- Keeps dust and water out of a multirotor's hub where an arm leaves through the cover. The machine is to meet IP56: dust, and strong jets of water from any side.
- Datum: the arm's axis and the flat shoulder where its 56 mm round collar starts. The collar is 36 mm long. The shoulder is four flat corners round it, each 18 to 28 mm to the side of the axis and 16 to 29 mm above or below it. The hub's floor plate ends flush with the shoulder, 29 to 31.5 mm below the axis.
- The cover drops on from above. Its opening is 58 mm wide, reaches 30 mm above the axis and is open at the bottom; the wall with the opening stands 10 to 14 mm from the shoulder.
- Inside the cover, 8 mm out from the shoulder, the half width is 34.2 mm at the ceiling, 36.2 mm above the axis, and 38.5 mm at 39 mm below it.
- No load but the cover's touch; rain, water jets, dust and vibration.
- The arm's outer end is still bare when this goes on.
- 480 a year.

The gap to close is irregular and the cover comes off for service, so the seal has to be soft and stay on the arm. Closed-cell foam holds no water, and a flat shape can be cut from 8 mm strip with a steel-rule die.

Since the arm's end is bare, the pad can be a closed ring with no slit to leak. Its hole is 54 mm on a 56 mm collar: the 4% stretch grips while the glue on the shoulder sets.

The outside follows the cover's inner shape, but stands 2 mm further out at the top and 4 mm at both sides: it is about 76 mm wide at the top and 85 at the foot. Squeezed in the cover, it overlaps the 58 mm opening by at least 5 mm a side, and the widening foot lets the cover slide down over it. A fit line to line at the outer face would stop splashes and not a jet, and so miss IP56.

The cover squeezes 10.2 mm of foam over the collar to 8.2, or by 20%. The sides need more because the cover is 3.1 mm wider a side at the shoulder than at the pad's outer face: the squeeze falls from 4 mm at that face to 0.9 mm at the back, and leaves no channel open from below. The pad's top, 76 mm wide, still enters the cover's 77 mm mouth. The glue also runs right round the collar, and a bead of silicone closes the joint between pad and floor plate once the arm is on the hub. The foam strip inside the cover's skirt ends flush with the pad's back; its designer is asked for 1 mm more at each end, so that it presses on the pad. The jet test is still to be done.

The part in CadQuery (millimetres):

```python
"""Root pad, drawn flat: z runs out along the arm's axis from the shoulder, and y points up. The helpers call the height z."""

from math import atan2, cos, radians, sin, tan
import cadquery as cq

ROOT_R = 321
COLLAR_D = 56
ROOT_H = 29
CANOPY_T, CANOPY_DRAFT = 1.8, 3  # as drawn from 2.5 sheet
CANOPY_TIP, CANOPY_SHOULDER = (333, 34.5), (274, 57.5)
RIM_Z = 38
CANOPY_FLAT = CANOPY_SHOULDER[0] * cos(radians(30)) + CANOPY_SHOULDER[1] * sin(radians(30))
SEAL_H = 10
PAD_T, PAD_FOOT, PAD_HOLE = 8, -ROOT_H - SEAL_H, COLLAR_D - 2  # foam round the arm roots, 4% under the collar
PAD_SQUEEZE = (4, 2)  # how far each side and the top stand beyond the inside of the cover, at the pad's outer face


def skirt_inside(z):
    return CANOPY_FLAT + (RIM_Z - z) * tan(radians(CANOPY_DRAFT)) - CANOPY_T / cos(radians(CANOPY_DRAFT))


def rim_offset(z):
    """How far the inside of the skirt lies beyond the canopy's outline at that height."""
    return skirt_inside(z) - CANOPY_FLAT


def pad_corners():
    (r0, y0), (r1, y1), top = CANOPY_SHOULDER, CANOPY_TIP, RIM_Z - CANOPY_T
    taper = atan2(y0 - y1, r1 - r0)
    low, high = (y1 + (r1 - ROOT_R - PAD_T) * tan(taper) + rim_offset(z) / cos(taper) for z in (PAD_FOOT, top))
    side, rise = PAD_SQUEEZE
    return [(-low - side, PAD_FOOT), (low + side, PAD_FOOT), (high + side, top + rise), (-high - side, top + rise)]


def make_root_pad():
    return (
        cq.Workplane("XY")
        .polyline(pad_corners())
        .close()
        .extrude(PAD_T)
        .edges("|Z").edges("<Y").fillet(1)
        .edges("|Z").edges(">Y").fillet(2.5)
        .faces(">Z").workplane(origin=(0, 0, PAD_T))
        .hole(PAD_HOLE)
    )


result = make_root_pad()
```
